The lower of two plates that clamp a drone's arms; the battery hangs below it. Positions are x, y in mm from the aircraft's centre, y rearward, and are mirrored in x.

1. Parts 8 mm high lie on its flat top. M3 bolts come up at 7.15, -89; 21, -97; 7, -0.1; 17.1, 12.3; 7.15, 81.5; 21, 89.5; 8, -106; 15.25, -60.25; and 15.25, -29.75.
2. A skid 51 mm wide is held from below by M3 screws at 14, -69 and at 0, -96.5. Their threads must be captive.
3. The battery is 44 mm wide. It bears on 36 x 24 mm pads at y = -45 and 58, where straps 20 mm wide and 1 mm thick go round it.
4. In a full-power climb, battery and slung load pull down with 65 N, shared by the straps.
5. Outdoor use, low mass, 3,000 a year.

A flat plate full of holes suits the laser. 6061 sheet is soft enough for press nuts to clinch in, so the three skid screws get 4.2 mm holes for nuts, and all the bolts get 3.2 mm.

The straps pass through slots of 24 x 3.5 mm, centred 22.5 mm out, just beside the battery. They cross over the keel's top, so the load bears on the plate between the slots. Ears reach out to 27.5 mm and leave 3.25 mm of metal outside each slot. Between the straps the plate narrows to the battery's width.

Five windows lighten it. The rear strap's section is the most stressed: it keeps 17.5 mm of width between window and slots. Half the load, 32.5 N, on the 69 mm span between bolts gives 504 N mm. Over a 2 mm plate's 11.7 mm³ that is 43 MPa. Beside the 30 mm windows only 14 mm of width is left, but the bending there is at most 240 N mm, which gives 26 MPa. So 2 mm is enough.

The model, in CadQuery:

```python
"""Keel. With the deck it makes one beam from the nose to the rear roots, and it carries the battery. Four spacers on the stack screws back its front pad."""

from math import cos, radians, sin
import cadquery as cq

M3_CLEAR = 3.2
NUT_HOLE = 4.2
STRAP_T = 1
KEEL_T = 2
FRONT_MOTOR, REAR_MOTOR = (118, -153), (131, 153)
FRONT_SWEEP, FORE_SWEEP, AFT_SWEEP = -30, 51, 30
FRONT_REACH, FORE_REACH, AFT_REACH = 128, 197, 143  # from the motor to the inner bolt
BOLT_PITCH = 16
POST_X = 8
FRONT_POST_Y = -106
BEAM_FOOT = (25, 10)
PACK_W = 44
STRAP_Y = (-45, 58)
STRAP_SLOT = (3.5, 22)
SKID_W = 51
SKID_SCREWS = ((14, -69), (-14, -69), (0, -96.5))
STACK_Y = -45
STACK_PITCH = 30.5


def along_arm(motor, sweep, distance, aside=0):
    """The place on a left arm that lies so far in from its motor."""
    c, s = cos(radians(sweep)), sin(radians(sweep))
    return motor[0] - distance * c - aside * s, motor[1] - distance * s + aside * c


def both_sides(points):
    return [(side * x, y) for x, y in points for side in (1, -1)]


def whole(half):
    """A closed outline from its left half."""
    return half + [(-x, y) for x, y in reversed(half)] + half[:1]


def root_bolts(motor, sweep, reach):
    return both_sides([along_arm(motor, sweep, d) for d in (reach, reach - BOLT_PITCH)])


FRONT_BOLTS = root_bolts(FRONT_MOTOR, FRONT_SWEEP, FRONT_REACH)
FORE_BOLTS = root_bolts(REAR_MOTOR, FORE_SWEEP, FORE_REACH)
AFT_BOLTS = root_bolts(REAR_MOTOR, AFT_SWEEP, AFT_REACH)
ARM_BOLTS = FRONT_BOLTS + FORE_BOLTS + AFT_BOLTS
STACK_HOLES = both_sides([(STACK_PITCH / 2, -STACK_PITCH / 2), (STACK_PITCH / 2, STACK_PITCH / 2)])
STACK_BOLTS = [(x, y + STACK_Y) for x, y in STACK_HOLES]
FRONT_POSTS = both_sides([(POST_X, FRONT_POST_Y)])

ear, waist, reach = PACK_W / 2 + 5.5, PACK_W / 2, STRAP_SLOT[1] / 2 + 3
front, rear = STRAP_Y
half = [(BEAM_FOOT[0] / 2, FRONT_POST_Y - 6), (28, -102), (28, -92), (SKID_W / 2, -84), (SKID_W / 2, -66), (ear, front - reach), (ear, front + reach), (waist, -21), (waist, 34),
        (ear, rear - reach), (ear, rear + reach), (30, 87), (30, 96), (22, 100), (8, 90)]
plan = cq.Sketch().polygon(whole(half)).vertices().fillet(3)
keel = (
    cq.Workplane("XY")
    .placeSketch(plan)
    .extrude(KEEL_T)
    .faces(">Z")
    .workplane(origin=(0, 0, KEEL_T))
    .pushPoints(both_sides([(PACK_W / 2 + STRAP_T / 2, y) for y in STRAP_Y]))
    .slot2D(STRAP_SLOT[1] + 2, STRAP_SLOT[0], 90)
    .cutThruAll()
    .pushPoints(ARM_BOLTS + FRONT_POSTS + STACK_BOLTS)
    .hole(M3_CLEAR)
    .pushPoints(SKID_SCREWS)
    .hole(NUT_HOLE)
)
for y, width, length in ((-72, 16, 20), (front, 24, 12), (-15.5, 30, 15), (30.5, 30, 21), (rear, 24, 12)):
    window = cq.Workplane("XY").center(0, y).rect(width, length).extrude(KEEL_T).edges("|Z").fillet(3)
    keel = keel.cut(window)

result = keel
```
